Design the plain bearing on which a magnetically driven slider runs along a tube, one at each end of its magnet row. Take the face towards the magnets as datum.

- Tube: polished stainless, 16.6 mm outside.
- Slider bore: 24.4 mm.
- At the datum: a steel ring, 24.3 mm outside with a 17.7 mm hole. At the far end: a flat washer of the same diameters. Up to 10 mm is free between them.
- A greased felt ring, 21.6 mm across and 3 mm thick, must sit at the far end, squeezed lightly by the washer.
- Loads: 137 N along the axis, about 30 N sideways.
- Speed up to 500 mm/s, greased for life, -10 to 60 °C.
- Running clearance near 0.2 mm on diameter, to keep the magnets centred.
- 40,000 a year.

Moulded acetal gives a low-friction bore and the felt's housing in one piece. The ring is 9 mm long: 6.4 mm for the bearing and a pocket 2.6 mm deep, which squeezes the 3 mm felt by 0.4 mm.

The bore is 16.8 mm at its tightest and opens slightly towards the magnets, with 0.5 degrees of draft. Spread over the whole length, the sideways pressure would be 30 / (16.6 x 5.8) = 0.31 MPa. But the draft opens the bore by 5.8 x tan 0.5° = 0.05 mm on radius, so a new ring touches the tube only near its tight end. If 1 mm bears, the pressure there is 30 / (16.6 x 1) = 1.8 MPa. Acetal is strong enough for that, but this end wears first, and the slider can shift 0.05 mm sideways before the whole length bears. A running test must show how far the wear goes. The outside is 24.3 mm at the magnet end, a close fit in the slider, and narrows slightly with the same draft.

Solid, the wall would be nearly 4 mm thick and would sink as it cooled, spoiling the bore. Eight pockets from the magnet side therefore leave walls and ribs of about 1.2 mm. The ribs tie the bearing to the outer wall, which carries the axial force to the rim round the felt.

The gate lies on a flat 0.45 mm deep, over a rib, so its scar can't hold the ring off centre in the slider.

The part in build123d (millimetres):

```python
"""Outer wear ring. The face that bears on the stack is at z = 0; the retainer's pocket opens to +z."""

from math import degrees, radians, tan
from build123d import *

LEAD_IN = 0.3
DRAFT_ANGLE = 0.5
DRAFT = tan(radians(DRAFT_ANGLE))
ROOT_R = 0.4  # inside corners of mouldings
GATE_FLAT = 0.45  # keeps the gate's scar of each wear ring off the bore round it
TUBE_D = 16.6
SLIDER_BORE = 24.4
RING_D = SLIDER_BORE - 0.1  # close slip fit of yokes, magnets, wear rings and spacers: a stack that lies off centre pulls sideways
OUTER_RING_BORE = TUBE_D + 0.2
OUTER_RING_L = 9
OUTER_RING_WALL, OUTER_RING_RIBS = 1.2, 8  # cored out between ribs, so that the bore does not sink
RETAINER_D = 21.6
RETAINER_POCKET = 2.6


def half_section(*points):
    """The sketch of a round piece: (radius, z) points in the XZ plane."""
    with BuildSketch(Plane.XZ) as section:
        with BuildLine():
            Polyline(*points, close=True)
        make_face()
    return section.sketch


floor = OUTER_RING_L - RETAINER_POCKET
top_r = RING_D / 2 - DRAFT * (OUTER_RING_L - 2 * LEAD_IN)
mouth_r = OUTER_RING_BORE / 2 + DRAFT * (floor - 2 * LEAD_IN)
with BuildPart() as ring:
    revolve(half_section(
        (mouth_r + LEAD_IN, 0), (RING_D / 2 - LEAD_IN, 0), (RING_D / 2, LEAD_IN),
        (top_r, OUTER_RING_L - LEAD_IN), (top_r - LEAD_IN, OUTER_RING_L),
        (RETAINER_D / 2 + DRAFT * RETAINER_POCKET, OUTER_RING_L), (RETAINER_D / 2, floor),
        (OUTER_RING_BORE / 2 + LEAD_IN, floor), (OUTER_RING_BORE / 2, floor - LEAD_IN), (mouth_r, LEAD_IN)), Axis.Z)
    fillet(ring.edges().filter_by(GeomType.CIRCLE).filter_by_position(Axis.Z, floor, floor).sort_by(SortBy.RADIUS)[-1], ROOT_R)
    # pockets between the ribs
    inner, outer, depth = mouth_r + OUTER_RING_WALL, RING_D / 2 - OUTER_RING_WALL, floor - OUTER_RING_WALL
    middle, width = (inner + outer) / 2, outer - inner
    rib_angle = degrees((OUTER_RING_WALL + width) / middle)
    with BuildSketch():
        with PolarLocations(0, OUTER_RING_RIBS):
            SlotArc(Edge.make_circle(middle, start_angle=rib_angle / 2, end_angle=360 / OUTER_RING_RIBS - rib_angle / 2), width)
    extrude(amount=depth, taper=DRAFT_ANGLE, mode=Mode.SUBTRACT)
    fillet(ring.edges().filter_by_position(Axis.Z, depth - 0.01, depth + 0.01), ROOT_R)
    # the gate's flat, over a rib
    split(bisect_by=Plane((RING_D / 2 - GATE_FLAT, 0, LEAD_IN), z_dir=(1, 0, DRAFT)), keep=Keep.BOTTOM)

result = ring.part
```
